The rear port of a vacuum feedthrough is CF63 (ISO 3669), but its knife edge belongs to a fixed body. You design the ring that takes the bolts round it. Take its rear face as zero and measure forward.

The body has an M80 x 1 thread from 1.6 to 16, then a relief of 78 diameter to 20.4, then a plain 79.95. The knife tip must end up 0.65 below your face. Eight M8 bolts come in from the mating flange, on the standard circle, and squeeze a copper gasket 82.4 across. The bolt holes must turn to any angle and then stay there.

A scale of 114 diameter turns from 22.4 onward. It needs a mark to read against, and no bolt may ever touch it. The ring is in air, bakes at 250 °C, and comes off for service. Quantity: 150 a year.

One solid ring, turned from 304 and screwed on the body, gives both wishes: any angle, and a full ring under the bolts. Half a bolt pitch of turning shifts it 22.5 / 360 = 0.06 mm, small against the 0.65 that the knife tip is set to. The body is 316L, and 304 run dry on it can seize, so the thread gets MoS2 paste at each fitting; without it the ring may not turn or come off after a bake.

It is 22 thick and leaves 0.4 to the scale. The M8 holes are blind: 16 mm of thread, drilled 19 deep, with 3 mm of floor, so a long bolt stops there. Ahead of the thread the bore opens to 81 and clears the body.

Two opposite M4 set screws at 18.2 press in the body's relief, so they lock the ring without hurting the thread. They lie midway between bolt holes. Only their inner 8 mm is threaded; the rest is a clearance hole. The face has the 82.5 gasket recess and a groove for leak testing. An engraved line, 5 long, runs to the front edge beside the scale.

The model, in CadQuery:

```python
"""Rear flange.

Its rear face is z = 0, and z falls toward the front, which is at -22.
Places (_AT) are measured from the body's front face, LENGTH ahead of that rear face.
"""

from math import radians, tan
import cadquery as cq

LENGTH, OUTSIDE_D = 155, 114
EDGE = 0.3  # broken edges
M4, M8, M80 = 4, 8, 80
PITCH = {M8: 1.25}
CLEAR = {M4: 4.3}
BOLTS = 8
BOLT_PCD = 92.2
RECESS_D = 82.5
KNIFE_D = 77.2
KNIFE_DEPTH = 0.65
KNIFE_ANGLE = 20
LEAK_W, LEAK_DEPTH, LEAK_ANGLE = 2, 1, 225  # leak-test groove
HUB_BORE = 81
TICK_DEPTH = 0.15
TICK_VEE = 60
REAR_T, INDEX_L, BOLT_THREAD_L, BOLT_HOLE_L = 22, 5, 16, 19
LOCK_AT = 136.8
LOCK_W = 4.4
LOCK_D = 78
LOCK_ANGLE = -45
LOCK_THREAD_L = 8
THREAD_AT = LOCK_AT + LOCK_W / 2


def section(points):
    """Half section of a turned piece, from (diameter, z) corners."""
    return cq.Workplane("XZ").polyline([(d / 2, z) for d, z in points]).close()


def cross_hole(d, r0, r1, z, angle):
    """Radial hole between two radii."""
    hole = cq.Workplane("YZ", origin=(r0, 0, z)).circle(d / 2).extrude(r1 - r0)
    return hole.rotate((0, 0, 0), (0, 0, 1), angle)


def spaced(count, offset=0):
    """Even angles round the axis, starting at this part of a pitch."""
    return [(i + offset) * 360 / count for i in range(count)]


def flank_depth(d):
    return KNIFE_DEPTH + (d - KNIFE_D) / 2 * tan(radians(KNIFE_ANGLE))


def leak_groove():
    return (
        cq.Workplane("XY")
        .box(OUTSIDE_D, LEAK_W, 2 * LEAK_DEPTH, centered=(False, True, True))
        .translate((RECESS_D / 2 - 1, 0, 0))
        .rotate((0, 0, 0), (0, 0, 1), LEAK_ANGLE)
    )


def tick_section():
    """The vee of an engraved line, on the x axis."""
    r, side = OUTSIDE_D / 2, 2 * TICK_DEPTH * tan(radians(TICK_VEE / 2))
    return [(r - TICK_DEPTH, 0), (r + TICK_DEPTH, -side), (r + TICK_DEPTH, side)]


recess, relief = flank_depth(RECESS_D), THREAD_AT - LENGTH
flange = (
    section([
        (HUB_BORE, -REAR_T), (OUTSIDE_D, -REAR_T), (OUTSIDE_D, 0), (RECESS_D, 0),
        (RECESS_D, -recess), (M80, -recess), (M80, relief), (HUB_BORE, relief)])
    .revolve(360, (0, 0, 0), (0, 1, 0))
    .edges("%CIRCLE").edges(cq.selectors.RadiusNthSelector(-1)).chamfer(EDGE)
    # blind, so that no bolt reaches what turns
    .copyWorkplane(cq.Workplane("XY"))
    .polarArray(BOLT_PCD / 2, 180 / BOLTS, 360, BOLTS)
    .hole(M8, BOLT_THREAD_L)
    .polarArray(BOLT_PCD / 2, 180 / BOLTS, 360, BOLTS)
    .hole(round(M8 - PITCH[M8], 1), BOLT_HOLE_L)
)

for angle in spaced(2):
    lock = LOCK_AT - LENGTH, LOCK_ANGLE + angle
    flange = flange.cut(cross_hole(M4, LOCK_D / 2, OUTSIDE_D, *lock))
    flange = flange.cut(cross_hole(CLEAR[M4], HUB_BORE / 2 + LOCK_THREAD_L, OUTSIDE_D, *lock))

flange = flange.cut(leak_groove())

# index line
tick = cq.Workplane("XY", origin=(0, 0, -REAR_T)).polyline(tick_section()).close().extrude(INDEX_L)
result = flange.cut(tick)
```
